- The right-hand piece of a toy space station's ring. It closes the ring and holds a wing that can be posed.
- Datum: the ring's centre, with x right, y back and z up. The ring's outer radius is 54 mm, and a slot 4 mm wide runs round its equator. The seam is the plane x = 39.
- The deck (19.4 mm high) offers a fork at y = 17.2 to 21: two arms 1.25 mm thick with a 1.1 mm gap. Their barbs are 0.45 mm high and catch at x = 46.5. Its front upper corner is open from x = 32.5, for y under 14.1 and z over 6.6.
- The front segment offers a fork at y = −17, 3.2 mm wide: arms 1 mm thick with a 1.1 mm gap and barbs 0.35 mm high, catching at x = 44.6.
- Both forks have one arm above the equator and one below. The backs of their barbs slope at 60° to x, so that a firm pull frees them.
- The wing's ball is 4.4 mm across, centred at (42.6, 0, −12.2). The wing needs 0.35 N mm to stay up and must come out unbroken when forced.
- Rebuilt often by hand, 200,000 a year.

Everything here opens along x: the forks come from the inside, the slot faces outward and the wing leaves outward. A single straight pull can therefore form all of it but the two dimples in the wing's socket, and I mould it in ABS with a 1.4 mm skin. The dimples are undercuts 0.15 mm deep. The pin that forms the socket's pocket must therefore move apart from the mould's halves, also along x, and the piece is stripped off it last, when the leaf is free to spring by 0.3 mm. That is about 15 MPa, which ABS takes.

Each fork passes through a slotted wall and its barbs spring out behind it. Behind both walls a well is open to the outside, so the tool reaches the catching face without a slide.

The wing's socket hangs under the ring. Its whole floor is a leaf, 1.1 mm thick and 8.5 mm long, that the ball spreads by 0.2 mm. That is about 10 MPa and presses with some 1.5 N. Friction then holds 0.3 x 2 x 1.5 x 2.2 = 2 N mm, well over the wing's need, and the leaf gives way when the wing is forced.

A tab fills the deck's open corner. A rib ties the wall for the front segment's fork to the skin.

The model, in build123d:

```python
"""Side segment right."""

import math
from functools import cache
from build123d import *

WALL = 1.3
DRAFT = 0.75  # degrees
PLAY = 0.2
PRELOAD, DIMPLE = 0.2, 0.15  # how far the ball spreads the jaws that hold it, and how deep it lies in each
SEAM = 0.05  # gap between pieces that are clipped together
LEAD_IN = 0.3
SHORT_BARB = 0.35
SLIT = 1.1  # between a fork's arms, and in the socket's sides
GROOVE_W, GROOVE_DEEP = 0.6, 0.3  # panel lines
FAR = 70  # beyond every piece


def beside(centre, distance, angle):
    return centre[0] + distance * math.cos(math.radians(angle)), centre[1] + distance * math.sin(math.radians(angle))


RING_R = 54
RING_WALL = 1.4
NOSE_R, SHOULDER_R, NOSE_ANGLE, TOP_SLOPE = 7, 16, 48, 2  # two arcs and a shallow cone
SLOT_R = 48.5
SLOT_HALF = 2
SLOT_FLARE = 4
SEAM_X = 39
POST_W = 2.4
TIE_Y, TIE_W, TIE_T, TIE_X, TIE_BOSS = -17, 3.2, 1, 44.6, (5.8, 6.4)  # a barbed fork between front and side segment closes the ring
SIDE_SLOT_Y, SIDE_POSTS_Y, SIDE_POST_X = {1: (-40, 13.5), -1: (-18.4, 13.5)}, (-9, 6), 44
SIDE_LINES_Y, SIDE_PORTS = (-2, -21), ((-17.5, -9.5, 5.2, 7.6), (16, 24.5, 5.6, 7), (29.5, 32.5, 0.8, 2.8))
SIDE_FACET = [(-13, 1), (-9, 4.4), (6, 4.4), (12, 1)]
FIN, FIN_Z, FIN_SLOPE = [(36, -9.5), (SEAM_X, -10.5), (43.5, -4), (43.5, 4), (SEAM_X, 9.5), (36, 8.5)], (9.8, 11), 20
NOSE, NOSE_Z = [(36, -22.2), (48, -22.5), (51.3, -24.5, 1), (48.3, -31.3, 1), (45.6, -32.3), (43.4, -35, 1), (36, -35.2)], (-3.6, 4.8)
THUMB, THUMB_X = (10.2, 13.9, 7.2, 9.2), 33.3  # tab of the right segment that lies in the deck's corner
BOX_X, BOX_HALF = (45.2, 49.5, 54), 3.7  # socket of the deck's fork: its floor, widest place and mouth
DECK_PART_Y = 21
CLIP_W = 3.8
CLIP_T = 1.25
BALL_D = 4.4
SOCKET_HALF, SOCKET_PARTING, SOCKET_FRONT, SOCKET_SIDE = 3.5, 3.6, 1.2, 0.6
JAW_L, JAW_T, JAW_HALF = 8.5, 1.1, (BALL_D - PRELOAD) / 2 - DIMPLE
WING_PARTING = JAW_L + WALL / 2  # the side segments are gated on the socket's back wall
WING_BALL = (SEAM_X + SOCKET_PARTING, 0, -12.2)


def spot(axis, u, v, at):
    return Vector({"x": (at, u, v), "y": (u, at, v), "z": (u, v, at)}[axis])


def rect(u0, u1, v0, v1, r=0):
    return [(u0, v0, r), (u1, v0, r), (u1, v1, r), (u0, v1, r)]


def flipped(outline, across=1, along=1):
    return [(across * u, along * v, *r) for u, v, *r in outline]


def section(axis, outline, at, inset=0):
    """The wire of an outline of (u, v) or (u, v, corner radius) across an axis, moved inward by inset."""
    points = [Vector(p[0], p[1]) for p in outline]
    hand = math.copysign(1, sum(a.cross(b).Z for a, b in zip(points, points[1:] + points[:1])))
    corners = []
    for k, point in enumerate(points):
        come, go = (point - points[k - 1]).normalized(), (points[(k + 1) % len(points)] - point).normalized()
        left, right = (Vector(-d.Y, d.X) * hand for d in (come, go))
        tip = point + (left + right) * (inset / (1 + left.dot(right)))
        if len(outline[k]) < 3 or not outline[k][2]:
            corners.append([tip])
            continue
        turn = math.atan2(come.cross(go).Z * hand, come.dot(go))
        r = max(outline[k][2] - math.copysign(1, turn) * inset, 0.2)
        run = r * math.tan(abs(turn) / 2)
        corners.append([tip - come * run, tip + (go - come).normalized() * (r / math.cos(turn / 2) - r), tip + go * run])
    corners = [[spot(axis, p.X, p.Y, at) for p in corner] for corner in corners]
    edges = []
    for corner, following in zip(corners, corners[1:] + corners[:1]):
        edges += [Edge.make_three_point_arc(*corner)] if len(corner) == 3 else []
        edges.append(Edge.make_line(corner[-1], following[0]))
    return Wire(edges)


def far_edges(solid, axis, end):
    return [e for e in solid.edges() if all(abs(tuple(e @ t)["xyz".index(axis)] - end) < 1e-4 for t in (0, 0.5, 1))]


def drafted(axis, outline, start, end, draft=DRAFT, inset=0, edge=0):
    """An outline extruded along an axis. It narrows by the draft toward its end, whose edge may be rounded."""
    taper = abs(end - start) * math.tan(math.radians(draft))
    solid = Solid.make_loft([section(axis, outline, start, inset), section(axis, outline, end, inset + taper)], ruled=True)
    return solid.fillet(edge, far_edges(solid, axis, end)) if edge > 0 else solid


def both_ways(axis, outline, middle, reach, draft=DRAFT):
    """The same to both sides of a parting plane."""
    taper = reach * math.tan(math.radians(draft))
    return Solid.make_loft([section(axis, outline, middle + k * reach, abs(k) * taper) for k in (-1, 0, 1)], ruled=True)


def mortise(axis, outline, start, end):
    """A slot for a fork, with a lead-in at its mouth; the outline is that of its far end."""
    grow = abs(end - start) * math.tan(math.radians(0.5))
    return drafted(axis, outline, start, end, 0.5, -grow).fuse(drafted(axis, outline, start, start + math.copysign(LEAD_IN + 0.1, end - start), 45, -grow - LEAD_IN))


def block(x0, x1, y0, y1, z0, z1):
    return Solid.make_box(abs(x1 - x0), abs(y1 - y0), abs(z1 - z0), Plane((min(x0, x1), min(y0, y1), min(z0, z1))))


def cut(*tools):
    add(list(tools), mode=Mode.SUBTRACT)


def socket_pocket():
    """The room between a socket's jaws, and the slits in its sides that free the lower one. A rib under the roof stops the ball at its dimples."""
    half, beyond = (BALL_D + PLAY) / 2, SOCKET_HALF + 0.5
    right = [(beyond, -JAW_HALF), (beyond, SLIT - JAW_HALF), (half, SLIT - JAW_HALF), (half, JAW_HALF)]
    rib = drafted("x", rect(-WALL / 2, WALL / 2, SLIT - JAW_HALF, SOCKET_HALF), -JAW_L - 0.1, -BALL_D / 2 - SEAM)
    return drafted("x", right + flipped(right, -1)[::-1], SOCKET_FRONT, -JAW_L, 0.5, -0.01).cut(rib)


def ball_socket(rise, parting=SOCKET_PARTING):
    """A square socket that opens along +x, with the ball's centre at the origin. The ball lies in a dimple of the roof and in one of the
    lower jaw. That is the whole floor, a leaf that presses it with 1.5 N and stays under 10 MPa."""
    outline = rect(-SOCKET_HALF, SOCKET_HALF, -JAW_HALF - JAW_T - 0.05, rise)
    with BuildPart() as socket:
        add([drafted("x", outline, -parting, end) for end in (SOCKET_FRONT, -JAW_L - WALL)])
        cut(socket_pocket(), block(SOCKET_SIDE, 4, -4, 4, 0.1 - JAW_HALF, JAW_HALF - 0.1))
        Sphere((BALL_D - PRELOAD) / 2, rotation=(90, 0, 0), mode=Mode.SUBTRACT)
    return socket.part


@cache
def ring_body(inset=0):
    """A full lens with the ring's outer section, moved inward by inset."""
    nose = (RING_R - NOSE_R, 0)
    shoulder = beside(nose, NOSE_R - SHOULDER_R, NOSE_ANGLE)
    knee, crest = beside(nose, NOSE_R - inset, NOSE_ANGLE), beside(shoulder, SHOULDER_R - inset, 90 - TOP_SLOPE)
    peak = (0, crest[1] + crest[0] * math.tan(math.radians(TOP_SLOPE)))
    with BuildPart() as ring:
        with BuildSketch(Plane.XZ):
            with BuildLine():
                ThreePointArc((knee[0], -knee[1]), (RING_R - inset, 0), knee)
                for k in (1, -1):
                    ThreePointArc(*flipped([knee, beside(shoulder, SHOULDER_R - inset, 70), crest], 1, k))
                    Line(*flipped([crest, peak], 1, k))
                Line(peak, (0, -peak[1]))
            make_face()
        revolve()
    return ring.part.solid()


def ring_half(inset, toward):
    """The same with its seam turned away from a direction."""
    return ring_body(inset).rotate(Axis.Z, toward + 180)


def ring_slot(toward, floor=SLOT_R, grow=0):
    """The slot round the equator."""
    flare = (RING_R + 6 - floor) * math.tan(math.radians(SLOT_FLARE))
    half = SLOT_HALF + grow
    profile = Face(section("y", [(floor, -half), (RING_R + 6, -half - flare), (RING_R + 6, half + flare), (floor, half)], 0))
    return Solid.revolve(profile, 360, Axis.Z).rotate(Axis.Z, toward + 180)


def engrave(toward, *shapes):
    """Sinks the parts of the ring's skin that lie inside the shapes."""
    for shape in shapes:
        cut(shape.cut(ring_half(GROOVE_DEEP, toward)))


def socket_place(centre, side, angle):
    return Pos(side * centre[0], centre[1], centre[2]) * Rot(0, 0, angle)


def clip_span(grow=0):
    return DECK_PART_Y - CLIP_W - grow, DECK_PART_Y + grow


def side_slot(side):
    return ring_slot(90 - 90 * side) & drafted("x", rect(*SIDE_SLOT_Y[side], -6, 6), side * SEAM_X / 2, side * FAR, -DRAFT)


def box_well(side):
    """The fork's barbs lie on the floor of this well."""
    return drafted("x", rect(*clip_span(0.1), WALL - BOX_HALF, BOX_HALF - WALL), side * (BOX_X[0] + WALL), side * FAR, -0.5)


def tie_well(side):
    """The tie's barbs lie on the floor of this one, in the slot round the equator."""
    half = SLIT / 2 + TIE_T + SHORT_BARB + PLAY
    return drafted("x", rect(TIE_Y - TIE_W / 2 - 0.2, TIE_Y + TIE_W / 2 + 0.2, -half, half), side * TIE_X, side * FAR, -0.5)


def nose_body(inset=0):
    return drafted("z", flipped(NOSE, -1), -6, 6, 0, inset) & drafted("x", rect(-FAR, 0, NOSE_Z[0] + inset, NOSE_Z[1] - inset), -NOSE[0][0], -FAR, 1)


side = 1

toward, keep = 90 - 90 * side, block(side * SEAM_X, side * FAR, -FAR, FAR, -20, 20)
floor, widest, mouth = (side * x for x in BOX_X)
ribs = [drafted("x", rect(y - POST_W / 2, y + POST_W / 2, -12, 12), side * SIDE_POST_X, side * FAR, -0.5) for y in SIDE_POSTS_Y]
ribs += [drafted("x", rect(TIE_Y - WALL / 2, TIE_Y + WALL / 2, -12, 12), side * SEAM_X, side * FAR, -0.5), drafted("x", rect(TIE_Y - TIE_BOSS[0] / 2, TIE_Y + TIE_BOSS[0] / 2, -TIE_BOSS[1] / 2, TIE_BOSS[1] / 2, 0.8), side * SEAM_X, side * FAR, -0.5)]
room = ring_half(RING_WALL, toward)
with BuildPart() as segment:
    add(ring_half(0, toward) & keep)
    engrave(toward, *[drafted("x", rect(y - GROOVE_W / 2, y + GROOVE_W / 2, -12, 12), side * (SEAM_X - 1), side * FAR, -0.5) for y in SIDE_LINES_Y])
    engrave(toward, *[drafted("x", flipped(rect(*port, 0.5), 1, k), side * SEAM_X, side * FAR, -0.5) for port in SIDE_PORTS for k in (1, -1)])
    engrave(toward, *[drafted("x", flipped(SIDE_FACET, 1, k), side * SEAM_X, side * FAR, -0.5) for k in (1, -1)])
    add(drafted("z", flipped(FIN, side), FIN_Z[1] - 2.4, FIN_Z[1] + 0.1, FIN_SLOPE) & both_ways("x", rect(-FAR, FAR, 0, FIN_Z[1]), side * SEAM_X, 6, 1))
    cut(block(0, side * SEAM_X, -FAR, FAR, 0, FIN_Z[0]))
    if side < 0:
        add(nose_body() & keep)
        room = room.fuse(nose_body(RING_WALL))
    else:
        add(drafted("x", rect(*THUMB), SEAM_X, THUMB_X))
        ribs.append(drafted("x", rect(*THUMB), SEAM_X, FAR, -0.5))
    add(socket_place(WING_BALL, side, toward) * ball_socket(5.5, WING_PARTING))
    cut(room.cut(*ribs))
    cut(side_slot(side))
    half = SLIT / 2 + TIE_T + SEAM
    cut(tie_well(side), mortise("x", rect(TIE_Y - TIE_W / 2 - SEAM, TIE_Y + TIE_W / 2 + SEAM, -half, half), side * SEAM_X, side * TIE_X))
    # Box for the deck's fork
    outline = rect(*clip_span(WALL + 0.1), -BOX_HALF, BOX_HALF)
    add([drafted("x", outline, widest, floor), drafted("x", outline, widest, mouth)])
    half = SLIT / 2 + CLIP_T + SEAM
    cut(box_well(side), mortise("x", rect(*clip_span(SEAM), -half, half), floor, floor + side * WALL))

result = segment.part
```
